Inside a prosthetic hand's gearhead, three of these pins sit in a carrier disc at 5.85 mm radius. Each does two jobs: above the disc it is the pivot of a planet gear, and below it pushes a lock cam round. Heights are from the disc's underside.

The disc is 1.52 mm thick with 1.98 mm holes. The planet has a 2.03 mm bore and fills 1.58 to 4.08; the next disc starts at 4.14. The cam fills -0.06 to -3.10, with a round notch of 5.2 mm for each pin, and a fixed shim lies just below it. The pin must move 0.6 mm either way before it drives the cam, because in that lost motion it pushes a lock roller free: one stands 0.36 mm from the pin on either side. A fixed ring of 16 mm bore surrounds the cam, the rollers and the pins' lower parts.

At the motor's peak each pin passes 27 N from planet to cam. It runs in grease. We need 3,600 a year.

One stepped pin serves both jobs, so planet pivot and dog share one axis and one press fit.

The lower part is 4 mm across: in a 5.2 mm notch that gives exactly the 0.6 mm of free movement each way. It meets the roller after about 0.37 mm, which leaves 0.23 mm to push it free, and it clears the ring by 8 - 5.85 - 2 = 0.15 mm. It is 2.98 mm long, nearly the cam's full depth, and ends 0.12 mm short of the cam's lower face, so it cannot rub on the shim.

The upper part is 2 mm across and 4.02 mm long. It presses into the 1.98 mm hole until the shoulder meets the disc, then carries the planet with 0.03 mm of play and stops short of the next disc.

The weakest section is the 2 mm journal at the shoulder. There 27 N at 1.5 mm bends it with 27 × 1.5 / 0.785 = 52 MPa, which is light for 42CrMo4. The pin is turned from bar, journal first, and tumbled to take off burrs.

The part in FreeCAD (millimetres):

```python
"""Dog pin."""

import FreeCAD as App
import Part
from FreeCAD import Vector

FLOAT = 0.06  # end play
EDGE = 0.2
CAM = 3.04
DISC = 1.52
PLANET_WIDTH = 2.5
PIN_D = 2
DOG_D = 4

bottom = FLOAT - CAM
top = DISC + PLANET_WIDTH

dog_end = Part.makeCone(DOG_D / 2 - EDGE, DOG_D / 2, EDGE, Vector(0, 0, bottom))
dog = Part.makeCylinder(DOG_D / 2, -bottom - EDGE, Vector(0, 0, bottom + EDGE))
pin = Part.makeCylinder(PIN_D / 2, top - EDGE)
pin_end = Part.makeCone(PIN_D / 2, PIN_D / 2 - EDGE, EDGE, Vector(0, 0, top - EDGE))

result = dog_end.multiFuse([dog, pin, pin_end]).removeSplitter()
Part.show(result)
```
